An amplifier on a circuit board reads a source of 250 megohm, and hum from nearby wiring would swamp it. Please design the screen that covers it.

Datum: centre of the screened area, on the board's top face. The parts under the screen fill 29 mm in x and 21 mm in y and need 4 mm of height. A grounded copper border surrounds them, 30 x 22 mm along its middle. The screen must connect to that border on all four sides.

Signal tracks enter and leave on the board's surface at the middle of the two long sides, y +11 and -11. They need a clear width of 5 mm each and must not touch the screen.

There is no load beyond handling. The air is indoor laboratory air, at times damp. 6,000 a year are needed, and they are fitted together with the board's sockets.

A closed metal lid, grounded all round, is what keeps the hum out. Steel DC01, 0.3 mm thick, folds easily, and a tin coat lets its edges be soldered straight to the copper border. At 6,000 a year a progressive die can blank and bend it in one pass.

The box is 30 x 22 mm outside and 5 mm high, which leaves 4.7 mm inside for the 4 mm parts. All four walls are bent down from one flat top, with an inside radius equal to the thickness. The walls stop 1.2 mm short of each corner, so neighbouring bends do not tear each other and no corner has to be drawn.

Each long wall has a gap 6 mm wide at its middle, half a millimetre more than the tracks need on either side. The gaps run the full height of the wall, and the strip's carrier can hold the part there until the last station.

CAD program (OpenSCAD, mm):

```openscad
// Shield. The origin is the brief's datum, but the part is drawn a quarter turn
// about z from it: the 30 mm side lies along y here, along x on the board.

$fn = 96;

SHIELD = [22, 30];
SHIELD_H = 5;
SHIELD_T = 0.3;
SHIELD_GAP = 6;

eps = 0.01;
t = SHIELD_T;
w = SHIELD[0];
d = SHIELD[1];

module rounded_rectangle(width, height, r) {
    offset(r = r)
        square([width - 2 * r, height - 2 * r], center = true);
}

// roof with a wall at each end
module profile(span) {
    intersection() {
        difference() {
            rounded_rectangle(span, 2 * SHIELD_H, 2 * t);
            rounded_rectangle(span - 2 * t, 2 * (SHIELD_H - t), t);
        }
        translate([-span / 2 - 1, 0])
            square([span + 2, SHIELD_H + 1]);
    }
}

difference() {
    union() {
        rotate([90, 0, 90])
            linear_extrude(height = w - 8 * t, center = true)
                profile(d);
        rotate([90, 0, 0])
            linear_extrude(height = d - 8 * t, center = true)
                profile(w);
    }
    // gaps for the tracks
    for (x = [-w / 2, w / 2])
        translate([x - 4 * t, -SHIELD_GAP / 2, -eps])
            cube([8 * t, SHIELD_GAP, SHIELD_H + 2 * eps]);
}
```
